Design the chain-side beam of a powered roller conveyor, 2337 mm long. Rollers run up to its inner face and lift out upward. Measure from the inner face, mid-length and underside.

- Axles: 17.46 mm hexagons, flats level, skewed 4.23 degrees, centred 66.5 mm up, on 22 stations 101.88 mm apart from -1023.5 mm. Station 20 has a 40 mm round boss instead.
- M10 bolts, 22.2 mm outboard. Below, for supports and braces: ±510.4, ±567.6, ±1020.8, ±1087.4 mm. On top, for a flat chain cover: -1130.3, -863.6, -558.8, -152.4, 266.7, 584.2, 1130.3 mm.
- M5 earth screw: 723.9 mm along, 30 mm up.

Chains reach 55 mm from the axle centres. The beam carries 9.5 kN, spread between supports 2108 mm apart. Cross members and a lower chain guard join it underneath, and end plates, stiffening plates and drive brackets outside. Dry, dusty hall; 200 a year.

The beam has to carry the rollers, let them lift out and hold a flat cover above the chains. It is a channel of 5.7 mm S235 sheet, laser cut, folded, drilled, and powder coated after welding.

- **Toes outward.** An inward top flange would lie over the roller ends and stop them lifting out.
- **130 mm deep.** The cover then lies 63.5 mm above the axles, 8.5 mm clear of the largest chain.
- **Strength.** 9.5 kN × 2.108 m / 8 = 2.5 kN m. Through a top bolt hole about 29,700 mm³ remains, so the stress is 84 MPa against a yield of 235 MPa.
- **Hexagon holes of 18.3 mm.** The skew shifts an axle 0.42 mm through the sheet, and the 0.84 mm of clearance also takes the paint. The holes sit 0.42 mm high, so an axle resting on the lower flat is at 66.5 mm.
- **Round hole of 40.7 mm.** It gives the skewed boss similar room before welding.

The part in FreeCAD (millimetres):

```python
"""Chain rail."""

import math
import FreeCAD as App
import Part
from FreeCAD import Vector

IN = 25.4
RAIL_T = 5.7  # 4 gauge
GUARD_T = 3
CLEAR = {4: 4.5, 5: 5.5, 6: 6.6, 8: 9, 10: 11, 12: 13.5, 20: 22}
BED_L = 92 * IN
NEAR = -BED_L / 2
BETWEEN_RAILS = 49 * IN  # leaves a lane of 44 3/8 in between guide and chain guard
WEB_X = BETWEEN_RAILS / 2
FLANGE = 1.5 * IN
EDGE_X = WEB_X + FLANGE
BOLT_X = EDGE_X - 0.625 * IN
BED_Z = 31.75 * IN
CHAIN_RAIL_H = 130
AXLE_Z = BED_Z + (CHAIN_RAIL_H + GUARD_T) / 2
ROLLERS = 22
CENTRES = 4 * IN
SLANT = 3.625 * IN / BETWEEN_RAILS
SKEW = math.atan(SLANT)
ROLLER_Y = [(i - (ROLLERS - 1) / 2) * CENTRES / math.cos(SKEW) for i in range(ROLLERS)]
AXLE_AF = 11 / 16 * IN
AXLE_HOLE_AF = 18.3
BOSS_HOLE_D = 40.7
DRIVEN = 19  # index of the roller that the drive chain turns
GUARD_BOLT_Y = [NEAR + s * IN for s in (1.5, 12, 24, 40, 56.5, 69, 90.5)]
SUPPORT_Y = BED_L / 2 - 4.5 * IN  # the feet stay within the bed's ends, and the couplings' bolts have room
PIVOT_SLOT_PITCH = 2.625 * IN
BRACE_L = 36 * IN
BRACE_ANGLE = 54
BRACE_PITCH = 1.5 * IN
BRACE_SPAN = BRACE_L - BRACE_PITCH
BRACE_TOP_Y = SUPPORT_Y - BRACE_SPAN * math.cos(math.radians(BRACE_ANGLE))
CLIP_PITCH = 2.25 * IN
UNDER_BOLT_Y = [end * y + side * pitch / 2 for end in (-1, 1) for y, pitch in ((SUPPORT_Y, PIVOT_SLOT_PITCH), (BRACE_TOP_Y, CLIP_PITCH)) for side in (-1, 1)]
RAIL_EARTH_Y, RAIL_EARTH_Z = NEAR + 74.5 * IN, 30


def rounded_bar(x, z, width, height, radius):
    """A bar as long as the bed, with the two long edges at its low x rounded."""
    bar = Part.makeBox(width, BED_L, height, Vector(x, NEAR, z))
    edges = [e for e in bar.Edges if abs(e.CenterOfMass.x - x) < 1e-3 and abs(e.Length - BED_L) < 1e-3]
    return bar.makeFillet(radius, edges)


def channel(depth, flange, t):
    """A formed channel along y: its back at x = 0, its toes toward +x."""
    outside = rounded_bar(0, 0, flange, depth, 2 * t)
    inside = rounded_bar(t, t, flange, depth - 2 * t, t)
    return outside.cut(inside)


def hexagon(flats, y, z):
    """A hexagonal face at x = 0, with flats above and below."""
    r = flats / 2 / math.cos(math.radians(30))
    angles = [math.radians(60 * i) for i in range(6)]
    points = [Vector(0, y + r * math.cos(a), z + r * math.sin(a)) for a in angles]
    return Part.Face(Part.makePolygon(points + points[:1]))


def rail(depth, axle_z, top_holes):
    """A side channel: the web's inner face at x = 0, the underside at z = 0."""
    holes = []
    for y in ROLLER_Y:
        face = hexagon(AXLE_HOLE_AF, y + (WEB_X + RAIL_T / 2) * SLANT, axle_z + (AXLE_HOLE_AF - AXLE_AF) / 2)
        holes.append(face.extrude(Vector(RAIL_T, 0, 0)))
    for z, stations in ((0, UNDER_BOLT_Y), (depth - RAIL_T, top_holes)):
        for y in stations:
            holes.append(Part.makeCylinder(CLEAR[10] / 2, RAIL_T, Vector(BOLT_X - WEB_X, y, z)))
    return channel(depth, FLANGE, RAIL_T).cut(holes)


part = rail(CHAIN_RAIL_H, AXLE_Z - BED_Z, GUARD_BOLT_Y)
earth_hole = Part.makeCylinder(5 / 2, RAIL_T, Vector(0, RAIL_EARTH_Y, RAIL_EARTH_Z), Vector(1, 0, 0))  # M5, for the bonding lead
boss_y = ROLLER_Y[DRIVEN] + (WEB_X + RAIL_T / 2) * SLANT
boss_hole = Part.makeCylinder(BOSS_HOLE_D / 2, RAIL_T, Vector(0, boss_y, AXLE_Z - BED_Z), Vector(1, 0, 0))

result = part.cut([earth_hole, boss_hole])
Part.show(result)
```
